This is the middle body of a small servo motor: it holds the stator, joins two end shields, takes 1.92 N m and leads off 32 W or more, under coolant splash. Measured from its front face, a 53.97 mm shield spigot enters 4 mm; a steel stack of 55.09 mm, inserted from the rear, lies from 21 to 49 mm, keyed by a 2 mm pin at 40 mm, 75° from +x; a 54.97 mm spigot enters 4 mm from the rear face at 64.5 mm. At each end four M3 screws on a 62 mm circle, from 33°, reach in up to 8 mm. M5 screws with 8.5 mm heads, on a 70 mm circle at 45°, must pass outside. The top, 30 mm above the axis, carries a sealed outlet from 34.5 mm to the rear, with M3 screws at x ±12.6, 46.3 mm, and x −12, 58.1 mm, and a 13.2 × 6.2 mm lead guard at 57.2 mm. Yearly need: 50,000.

The section is the same from end to end, so 6063-T6 is extruded and sawn, and only the fits, threads and openings are machined. A 60 mm square leaves 2.5 mm of wall over the 55 mm bore. The corners are notched from 19.8 mm off the axes with R6, which clears the 8.5 mm heads by nearly 0.3 mm; the lobes beside the notches take the M3 threads, 10 mm deep.

The 55 mm bore runs from the rear to a step at 21 mm, where it narrows to 54 mm, so the stack stops on a 0.5 mm ledge. Warmed by 130 K, the bore grows 55 × 23e-6 × 130 = 0.16 mm, enough for the 0.09 mm of interference.

The pin's hole goes right through the wall and comes out under the sealed outlet, so it needs no plug. The three top threads sit off the middle, where the wall is over 5 mm thick. They too go right through, and the two at 46.3 mm lie outside the outlet's seal, so their screws must go in with thread locker, which keeps the coolant out of the bore. The guard's window is 13.5 × 6.5 mm.

CAD program (OpenSCAD, mm):

```openscad
// Housing. z = 0 is its front face, z runs to the rear and y up.
//
// HOUSING_END and the lengthwise places (names in _Y) count from the motor's flange face, FLANGE_T in front of that.

$fn = 96;

FRAME = 60;
NOTCH_AT = 19.8;  // the corners are notched from here out, so that a key reaches the mounting bolts
NOTCH_R = 6;
LOBE_R = 1.5;
SCREW_PCD = 62;
SCREW_ANGLE = 33;  // the shields' screws, as a pinwheel
M3 = 3;
LEAD_IN = 0.5;
FLANGE_T = 7.5;
HOUSING_END = 72;
HOUSING_L = HOUSING_END - FLANGE_T;
FRONT_BORE = 54;
STATOR_BORE = 55;  // the step between them stops the stator
HOUSING_TAP = 10;
// the phases' way in
WINDOW_W = 13.5;
WINDOW_L = 6.5;
WINDOW_Y = 64.7;
WINDOW_R = 2.5;
TEETH = 12;
TOOTH_TURN = 180 / TEETH;  // a slot lies at the top
STACK_Y = 28.5;
PIN_D = 2;
PIN_Y = 47.5;
PIN_ANGLE = 90 - TOOTH_TURN;  // behind a tooth
BOX_SCREW_X = 12.6;
BOX_SCREW_Y = 53.8;
LUG_X = 12;
LUG_Y = 65.6;

TOP_HOLES = [[-BOX_SCREW_X, BOX_SCREW_Y], [BOX_SCREW_X, BOX_SCREW_Y], [-LUG_X, LUG_Y]];

eps = 0.01;

module rounded_rectangle(w, l, r) {
    offset(r) square([w - 2 * r, l - 2 * r], center = true);
}

// The 60 square with its four notched corners.
module body_outline() {
    notch = FRAME / 2 + NOTCH_AT;
    offset(LOBE_R) offset(delta = -LOBE_R)
        difference() {
            square(FRAME, center = true);
            for (x = [-notch, notch], y = [-notch, notch])
                translate([x, y]) rounded_rectangle(FRAME, FRAME, NOTCH_R);
        }
}

module bore() {
    front = FRONT_BORE / 2;
    rear = STATOR_BORE / 2;
    step = STACK_Y - FLANGE_T;
    rotate_extrude($fn = 192)
        polygon([
            [0, -eps], [front + LEAD_IN, -eps], [front + LEAD_IN, 0],
            [front, 2 * LEAD_IN], [front, step], [rear, step],
            [rear, HOUSING_L - 2 * LEAD_IN], [rear + LEAD_IN, HOUSING_L],
            [rear + LEAD_IN, HOUSING_L + eps], [0, HOUSING_L + eps]
        ]);
}

module screw_holes() {
    for (z = [-eps, HOUSING_L - HOUSING_TAP], i = [0:3])
        rotate(SCREW_ANGLE + 90 * i)
            translate([SCREW_PCD / 2, 0, z])
                cylinder(d = M3, h = HOUSING_TAP + eps);
}

module top_openings() {
    translate([0, FRAME / 2 + eps, 0])
        rotate([90, 0, 0])
            linear_extrude(FRAME / 4 + eps) {
                translate([0, WINDOW_Y - FLANGE_T])
                    rounded_rectangle(WINDOW_W, WINDOW_L, WINDOW_R);
                for (p = TOP_HOLES)
                    translate([p[0], p[1] - FLANGE_T]) circle(d = M3);
            }
}

module pin_hole() {
    translate([0, 0, PIN_Y - FLANGE_T])
        rotate([0, 90, PIN_ANGLE])
            cylinder(d = PIN_D, h = FRAME);
}

difference() {
    linear_extrude(HOUSING_L) body_outline();
    bore();
    screw_holes();
    top_openings();
    pin_hole();
}
```
